Torque for a rubber track reaches its sprocket through this shaft, which takes 200 N m from the drive and up to 230 N m as a shock. From its coupling end as datum, it carries a coupling half 45 mm long (bore 30 H7, two opposite keyways 8 mm wide), bearing rings of 30 mm bore at 48.3 to 86.3 mm and 170.3 to 208.3 mm, and between them a sprocket hub 56 mm long, centred at 128.3 mm, with a 30 mm bore and two opposite keyways. The track pulls on the sprocket with up to 5 kN across the shaft, the torque reverses often, and 240 are needed a year for outdoor use.

The bearings' centres lie 58 mm to each side of the sprocket, so 5 kN bends the shaft with 5 x 0.116 / 4 = 0.145 kN m. At the sprocket two 4 mm deep keyways leave about 1,930 mm3 of section: 75 MPa, which C45 bears along with the torque.

Turning from bar gives two seats with a collar between them, 36 mm across and 3 mm wide. Bearings, spacers and hub all slide on from the far end, over a long seat of 29.98 mm. The coupling half goes on from the other end, on 30.04 mm. That press fit stops it working on its keys when the torque reverses.

The coupling's two 40 mm keys see 93 MPa at 200 N m and 106 MPa in a shock. The sprocket's are 50 mm long.

The shaft is 211.3 mm long, ending 3 mm beyond the last bearing. A centre hole there takes the tailstock while the long seat is turned. It is blackened.

CAD program (OpenSCAD, mm):

```openscad
// Drive shaft.

$fn = 96;

TRACK_X = 490;
GEARBOX_X = 247;
SHAFT_D = 30;
OUTPUT_L = 112;
SHAFT_PLAY = 0.02;
SHOULDER_R = 1;
KEY_W = 8;
KEY_H = 7;
KEYWAY_DEPTH = 4;
HUB_KEY_L = 50;
COUPLING_KEY_L = 40;
KEY_PAIR = [0, 180];  // the hubs of coupling and sprocket have two keys each, whose flanks stay under 100 MPa at the peak torque
CENTRE_D = 7;
CENTRE_DEPTH = cos(30);  // of its diameter, for a 60 degree centre hole
UNIT_RING_TO = 40;
COLLAR_D = 36;
COLLAR_L = 4;
SHAFT_COLLAR_L = 3;
COLLAR_EDGE = 0.3;
COUPLING_L = 45;
COUPLING_GAP = 9.7;
COUPLING_PRESS = 0.04;  // s6 in 30 H7: the hubs go on warm, and don't work on their keys when the torque reverses
BEAM = 60;
PLATE_T = 10;
// the gearbox's own shaft, which carries the coupling's other half: its inner end, 1 short of the gearbox's hollow output, and the length of its seat there
STUB_X = GEARBOX_X - OUTPUT_L / 2 + 1;
STUB_SEAT = OUTPUT_L - 1;
STUB_L = STUB_SEAT + COLLAR_L + COUPLING_L;
SHAFT_X = STUB_X + STUB_L + COUPLING_GAP;
UNIT_X = BEAM / 2 + PLATE_T;  // from the track's middle to each bearing unit
HUB_Z = TRACK_X - SHAFT_X;
SHAFT_L = TRACK_X + UNIT_X + UNIT_RING_TO + 3 - SHAFT_X;
SEAT_R = (SHAFT_D - SHAFT_PLAY) / 2;
PRESS_R = (SHAFT_D + COUPLING_PRESS) / 2;
eps = 0.01;

// points of an arc around c, from angle a to angle b
function arc(c, r, a, b, steps = 16) =
    [for (i = [0:steps]) let (t = a + (b - a) * i / steps) c + r * [cos(t), sin(t)]];

// [radius, z] points of a shaft with a seat on each side of its collar, and a fillet at each shoulder
function shaft_profile(inner_r, collar_from, collar_l, outer_r, length) =
    let (r = COLLAR_D / 2, collar_to = collar_from + collar_l)
    concat(
        [[inner_r - 1, 0], [inner_r, 1]],
        arc([inner_r + SHOULDER_R, collar_from - SHOULDER_R], SHOULDER_R, 180, 90),
        [[r - COLLAR_EDGE, collar_from], [r, collar_from + COLLAR_EDGE],
         [r, collar_to - COLLAR_EDGE], [r - COLLAR_EDGE, collar_to]],
        arc([outer_r + SHOULDER_R, collar_to + SHOULDER_R], SHOULDER_R, 270, 180),
        [[outer_r, length - 1], [outer_r - 1, length]]
    );

SHAFT_PROFILE = shaft_profile(PRESS_R, COUPLING_L, SHAFT_COLLAR_L, SEAT_R, SHAFT_L);
SHAFT_KEYS = [[SHAFT_D, HUB_Z, HUB_KEY_L, KEY_PAIR], [SHAFT_D, COUPLING_L / 2, COUPLING_KEY_L, KEY_PAIR]];

module keyway(d, middle, length) {
    translate([d / 2 - KEYWAY_DEPTH, 0, middle])
        rotate([90, 0, 90])
            linear_extrude(KEY_H)
                hull()
                    for (side = [-1, 1])
                        translate([0, side * (length - KEY_W) / 2])
                            circle(d = KEY_W);
}

module keyed_shaft(profile, keys) {
    difference() {
        rotate_extrude()
            polygon(concat([[0, 0]], profile, [[0, profile[len(profile) - 1][1]]]));
        for (key = keys, angle = key[3])
            rotate([0, 0, angle])
                keyway(key[0], key[1], key[2]);
    }
}

module centre_hole() {
    depth = CENTRE_DEPTH * CENTRE_D;
    translate([0, 0, -depth])
        cylinder(h = depth + eps, r1 = 0, r2 = CENTRE_D / 2 * (depth + eps) / depth);
}

difference() {
    keyed_shaft(SHAFT_PROFILE, SHAFT_KEYS);
    translate([0, 0, SHAFT_L])
        centre_hole();
}
```
